A pump unit with its oil tank hangs at the left of a dolly's lifting column. This part joins it to the column. Sideways distances count from the column's centreline, heights from the underside of the unit's manifold.

1. On the column: a steel angle with a 5 mm leg, from 56 to 96 mm out and 120 mm tall, has 9 mm holes at 77 mm out, at heights 14 and 106. M8 screws come from behind it.
2. On the unit: the manifold's flat foot lies in the same plane as the angle's front, centred 167 mm out. It has M8 threads at 138.5 and 195.5 mm out, at height 18.
3. The trailer stands close in front, so nothing may come more than 15 mm forward of that plane.
4. The unit weighs about 10 kg with oil; allow 5 g on rough ground.
5. Outdoors; 250 a year.

Both faces lie in one plane, so a flat plate across their front is enough. It needs no bend and no weld, and the unit comes off with two screws.

I use 12 mm aluminium. The screws from the angle need a thread in the plate itself, since a nut would stand out in front, and 12 mm gives an M8 one and a half diameters in aluminium. The manifold's screws are countersunk from the front for the same reason; the cones take about 4.5 mm of the thickness.

At 5 g the unit pulls with 500 N, 90 mm outside the angle's holes: 45 N m. The two threads are 92 mm apart, so each feels about 0.5 kN sideways from this.

The plate runs from 58 to 213 mm out and is 127 mm tall at the column. It slopes to 40 mm at the free end, where there is little moment left. The outline is laser-cut; the holes are drilled, tapped and countersunk in a jig, and the plate is painted.

CAD program (CadQuery, mm):

```python
"""Left pump bracket, lying on its front face.
x runs to the right from the column's centreline, y up from the manifold's underside, and z from the plate's front face to the rear."""

import cadquery as cq

LEFT = -1
SUNK_HEAD = {8: (17.9, 5), 10: (22.4, 6)}  # diameter, key
UNIT_AT = (-75, 167, 656)
ANGLE_HOLE_Y = 77
ANGLE_HOLES_Z = (14, 106)
BRACKET_T, BRACKET = 12, [(58, 0, 2), (213, 0, 4), (213, 40, 6), (96, 127, 6), (58, 127, 2)]
FOOT_SCREWS = [(y, 18) for y in (-28.5, 28.5)]

side = LEFT

bracket = cq.Workplane("XY").polyline([(side * y, z) for y, z, radius in BRACKET]).close().extrude(BRACKET_T)
for y, z, radius in BRACKET:
    corner = cq.selectors.NearestToPointSelector((side * y, z, BRACKET_T / 2))
    bracket = bracket.edges("|Z").edges(corner).fillet(radius)

# The holes start at the front face; on the YX plane the points are (y, x)
bracket = (
    bracket.copyWorkplane(cq.Workplane("YX"))
    .pushPoints([(z, side * ANGLE_HOLE_Y) for z in ANGLE_HOLES_Z])
    .hole(8)
)
bracket = (
    bracket.copyWorkplane(cq.Workplane("YX"))
    .pushPoints([(y, x + side * UNIT_AT[1]) for x, y in FOOT_SCREWS])
    .cskHole(8 + 1, SUNK_HEAD[8][0], 90)
)

result = bracket
```
